Coolant leaves a lathe's turret housing at one point and must enter the turning tool disc at another. A fixed piece bridges the two. Sizes are in mm, from the housing's front face and the centre of its outlet.
- Housing: 6 mm outlet, sealed by an O-ring 9 x 2; M6 threads 12 to either side, square to the line toward the disc's inlet
- Disc: inlet 120 away; its back lies 28 ahead of the face, and moves 5 further forward to index
- A sliding bush, 13.9 diameter and 16 long, bridges the last gap. With the disc locked it stands from 12 to 28 ahead of the face, and must be able to give way by 1; a spring of 12 diameter and 9 long pushes it from behind
- A toothed ring passes 24 beside the line between outlet and inlet
- Coolant at 5 bar; chips outside
- 300 a year

The piece is a pipe with a sliding bush at one end, but a bent pipe would have no room for the bush. A solid bar does, so I saw 160 mm of C45 flat, face it to 36 x 26 mm and drill it. Blackening and the coolant's own inhibitor have to hold off rust.

The 26 mm thickness leaves 2 mm to the locked disc, and guides the bush over 7.5 mm even when it is fully out. Half the width is 18 mm, so the bar clears the toothed ring.

The passage is drilled lengthwise from both ends and plugged. At 10.5 mm it is also the core hole for the M12 x 1.5 plugs, and can be rodded clean.

The bush's bore is 14 mm wide and 15 mm deep, which gives the 1 mm of retreat. Below it a 12.5 mm bore holds the spring. A 20 degree lead-in lets the bush's seal enter uncut. On the back, a recess 1.5 mm deep squeezes the 2 mm O-ring by a quarter.

CAD program (OpenSCAD, mm):

```openscad
// Coolant arm. Leads the coolant from the body to the disc's back, at the working station

$fn = 96;
eps = 0.01;

CLEAR = 6.6;        // M6
COUNTERBORE = 11;
TAPER_PLUG = 12;
BODY_FRONT = 167;
COOLANT_AT = [120, 140];
DISC_BACK = 195;
COOLANT_BORE = 6;
COOLANT_X = 58;
NOZZLE_RADIUS = 150;
NOZZLE_ANGLE = 14.5;
// coolant galleries: bore, depth of the plugs' threads, height in the arm
GALLERY = 10.5;
GALLERY_THREAD = 12.5;
GALLERY_Z = 11;
ARM_WIDTH = 36;
ARM_THICK = 26;
ARM_ENDS = [18, 22];
ARM_BOLTS = 24;
ARM_GRIP = 19;
ARM_GLAND = [13, 1.5];
BUSH_D = 14;
BUSH_LENGTH = 16;
BUSH_TRAVEL = 1;
BUSH_FLOOR = 3;
BUSH_SPRING = [12, 1];
BUSH_LEAD_IN = [1.5, 20, 0.5];  // for the O-ring, to ISO 3601-2: length, angle, radius of its inner edge

function polar(radius, angle) = radius * [cos(angle), sin(angle)];

// How far a leaning wall leans over its height.
function lean(height, angle) = abs(height) * tan(angle);

ARM_REACH = norm(polar(NOZZLE_RADIUS, NOZZLE_ANGLE) - [COOLANT_X, COOLANT_AT[0]]);
ARM_SPAN = [-ARM_ENDS[0], round(ARM_REACH) + ARM_ENDS[1]];
ARM_LENGTH = ARM_SPAN[1] - ARM_SPAN[0];
BUSH_Z = DISC_BACK - BODY_FRONT - BUSH_LENGTH;
BUSH_SEAT = [BUSH_D, ARM_THICK - BUSH_Z + BUSH_TRAVEL];
SPRING_ROOM = [BUSH_SPRING[0] + 0.5, ARM_THICK - BUSH_FLOOR];

module bore(diameter, z0, z1) {
    translate([0, 0, z0])
        cylinder(d = diameter, h = z1 - z0);
}

// The bush's seat, down from z = 0, with the lead-in's inner edge rounded.
module bush_seat() {
    r = BUSH_SEAT[0] / 2;
    angle = BUSH_LEAD_IN[1];
    edge = BUSH_LEAD_IN[2];
    edge_z = -BUSH_LEAD_IN[0] - edge * tan(angle / 2);
    mouth = r + lean(BUSH_LEAD_IN[0], angle);

    rotate_extrude()
        polygon([
            [0, eps],
            [0, -BUSH_SEAT[1]],
            [r, -BUSH_SEAT[1]],
            for (i = [0:4])
                let (a = 180 - angle * i / 4)
                    [r + edge + edge * cos(a), edge_z + edge * sin(a)],
            [mouth, 0],
            [mouth, eps]
        ]);
}

// A coolant passage right through the piece, tapped at the ends that are plugged
module gallery() {
    translate([ARM_SPAN[0], 0, GALLERY_Z])
        rotate([0, 90, 0]) {
            bore(GALLERY, -eps, ARM_LENGTH + eps);
            bore(TAPER_PLUG, -eps, GALLERY_THREAD);
            bore(TAPER_PLUG, ARM_LENGTH - GALLERY_THREAD, ARM_LENGTH + eps);
        }
}

// Clearance holes down from where the heads bear, and counterbores above.
module screw_holes() {
    for (side = [-1, 1])
        translate([0, side * ARM_BOLTS / 2, 0]) {
            bore(CLEAR, -eps, ARM_GRIP + eps);
            bore(COUNTERBORE, ARM_GRIP, ARM_THICK + eps);
        }
}

difference() {
    translate([ARM_SPAN[0], -ARM_WIDTH / 2, 0])
        cube([ARM_LENGTH, ARM_WIDTH, ARM_THICK]);
    bore(ARM_GLAND[0], -eps, ARM_GLAND[1]);
    translate([ARM_REACH, 0, ARM_THICK]) {
        bush_seat();
        bore(SPRING_ROOM[0], -SPRING_ROOM[1], eps);
    }
    gallery();
    bore(COOLANT_BORE, -eps, GALLERY_Z);
    screw_holes();
}
```
